An encoder sits on the end of a motor shaft. Its body must not turn with the shaft, yet it has to follow the shaft's run-out without loading the encoder's bearings. Positions are from the shaft's axis.
- Encoder: four M3 threads on a 42 mm circle, on the diagonals. A 15 mm shaft turns in the middle.
- Motor: two M3 threads at ±48 mm on the horizontal line, about level with the encoder's mounting pads.
- Space: a round well, 114 mm across at its mouth and 112 mm at the plate. A plug for the motor's temperature sensor lies on its floor and stands higher than the plate. Seen from the encoder's side it is at the upper right, 62 degrees above the horizontal, with its near side 43.5 mm from the axis.
- Run-out: up to 0.06 mm in any direction; side force on the encoder below 10 N.
- The encoder's angle must be adjustable by 3 degrees each way when it is fitted.
- 3,000 a year, at up to 115 °C.

Stiff in rotation and soft sideways: I get both from one flat plate with two pairs of leaves at right angles. Two leaves join the hub to a frame and give vertically. Two more join the frame to the feet and give horizontally.

The leaves are 2.5 mm wide in 0.5 mm strip. The stiffer pair, with about 31 mm of free length, comes to some 95 N/mm, so 0.06 mm of run-out costs just under 6 N.

The steel is hard 301 strip, which keeps its spring when warm. A laser cuts it flat; a press tool for such narrow slits isn't worth it at 3,000 a year.

A 20 mm hole clears the encoder's shaft. The plate is 106 mm long and fits the well. The frame's upper corners are rounded to 12 mm, so they stay 2 mm clear of the sensor's plug even with the encoder turned fully toward it. The feet have slots that allow 3 mm each way at 48 mm radius, or 3.6 degrees of adjustment.

The model, in build123d:

```python
"""Spring plate. Holds the encoder against turning, and lets it follow the shaft: two leaves from hub to frame give in y, two from frame to feet in x."""

import math
from build123d import *

CLEAR = {2.5: 2.9, 3: 3.4, 4: 4.5, 5: 5.5, 8: 9}
ENCODER_PCD = 42
STAY_T, STAY_HUB, STAY_BORE, STAY_FRAME, STAY_CORNER = 0.5, 38, 20, (66, 67), 12  # the encoder's spring plate
STAY_LEAF, STAY_SLIT, STAY_ROOT = 2.5, 1.5, 5
STAY_W = 16
STAY_PCD = 96
STAY_L = 106
STAY_SLOT = 6


def polar(r, degrees):
    return r * math.cos(math.radians(degrees)), r * math.sin(math.radians(degrees))


def on_diagonals(pcd):
    return [polar(pcd / 2, 45 + 90 * k) for k in range(4)]


STAY_SCREWS = [(STAY_PCD / 2, 0), (-STAY_PCD / 2, 0)]

hub, (wide, high), step = STAY_HUB / 2, STAY_FRAME, STAY_SLIT + STAY_LEAF
corner = (Align.MIN, Align.MIN)
with BuildSketch() as inner_leaf:
    with Locations((-hub, hub)):
        Rectangle(STAY_ROOT, step, align=corner)
    with Locations((-hub, hub + STAY_SLIT)):
        Rectangle(STAY_HUB + STAY_SLIT, STAY_LEAF, align=corner)
with BuildSketch() as outer_leaf:
    with Locations((wide / 2, -high / 2)):
        Rectangle(step, STAY_ROOT, align=corner)
    with Locations((wide / 2 + STAY_SLIT, -high / 2)):
        Rectangle(STAY_LEAF, (high + STAY_W) / 2, align=corner)
    with Locations((wide / 2 + step, STAY_W / 2 - STAY_ROOT)):
        Rectangle(STAY_SLIT, STAY_ROOT, align=corner)
    with Locations((wide / 2 + step + STAY_SLIT, -STAY_W / 2)):
        Rectangle((STAY_L - wide) / 2 - step - STAY_SLIT, STAY_W, align=corner)
with BuildPart() as plate:
    with BuildSketch() as flat:
        Rectangle(wide, high)
        Rectangle(STAY_HUB + 2 * STAY_SLIT, STAY_HUB + 2 * (step + STAY_SLIT), mode=Mode.SUBTRACT)
        Rectangle(STAY_HUB, STAY_HUB)
        for leaf, across in ((inner_leaf, Plane.XZ), (outer_leaf, Plane.YZ)):
            add(leaf.sketch)
            mirror(leaf.sketch, across)
        fillet(flat.vertices().filter_by_position(Axis.Y, -high, high / 2 - 1), 0.4 * STAY_SLIT)
        fillet(flat.vertices().group_by(Axis.Y)[-1], STAY_CORNER)
        Circle(STAY_BORE / 2, mode=Mode.SUBTRACT)
        with Locations(*on_diagonals(ENCODER_PCD)):
            Circle(CLEAR[3] / 2, mode=Mode.SUBTRACT)
        # the slots let the encoder be aligned to the motor's magnets
        with Locations(*STAY_SCREWS):
            SlotCenterToCenter(STAY_SLOT, CLEAR[3], rotation=90, mode=Mode.SUBTRACT)
    extrude(amount=STAY_T)

result = plate.part
```
